This upright carries the rear rest of a parking stand for an 8 kg welding tool. It stands on a level stainless sheet 14 mm above the floor, centred over a 4 mm vent hole, and its top meets the flat underside of a 19 mm wide stainless strip at 158.1 mm above the floor. It may have to take the tool's whole 80 N, and a push that tips the 250 mm long stand puts at most 80 N x 0.25 m = 20 N m into its foot; yearly need is 2,000.

The post fills the height between two level faces, 158.1 - 14 = 144.1 mm, and has to stand a push that tips the stand. A piece of round 304 tube does this with two square saw cuts. It welds to the stainless parts above and below and can be polished with them.

The outside diameter is 19 mm, the width of the strip on top, so the tube supports the strip over its full width and does not stand out beyond it.

With a 1.5 mm wall the section modulus is 335 mm³. The full 20 N m then gives 20,000 / 335 = 60 MPa at the foot, well below the yield of 304, even if this post takes all of it. The 16 mm bore leaves the vent hole in the base open, so gas can escape while both ends are welded.

CAD program (OpenSCAD, mm):

```openscad
// Rear post. z = 0 is its foot, 14 mm above the floor.

$fn = 96;

BASE_H = 14;
POST_X = 97.5;
POST_D = 19;
POST_WALL = 1.5;
CRADLE_L = 19;
CRADLE_T = 3;
TOOL_X = 13;
TOOL_Z = 196.5;
TOOL_TILT = 16;
CASE_SCREWS = [[-63, 25.5, 17.5], [-63, -25.5, 17.5], [-74, 14, -56.5], [-74, -14, -56.5]];  // under the heads
CASE_BOSS_D = 11;
eps = 0.01;

// Height above the floor at which the tool's gear case, by its lower bosses, meets the front edge of the cradle, the rear rest.
function cradle_floor() =
    let (under = CASE_SCREWS[2][2] - CASE_BOSS_D / 2 + 0.1)  // with their draft
    TOOL_Z + under / cos(TOOL_TILT) - (CRADLE_L / 2 - POST_X - TOOL_X) * tan(TOOL_TILT);

function rear_post_length() = round((cradle_floor() - CRADLE_T - BASE_H) * 10) / 10;

bore = POST_D - 2 * POST_WALL;
outside = POST_D;
high = rear_post_length();

module ring() {
    difference() {
        cylinder(d = outside, h = high);
        translate([0, 0, -eps])
            cylinder(d = bore, h = high + 2 * eps);
    }
}

ring();
```
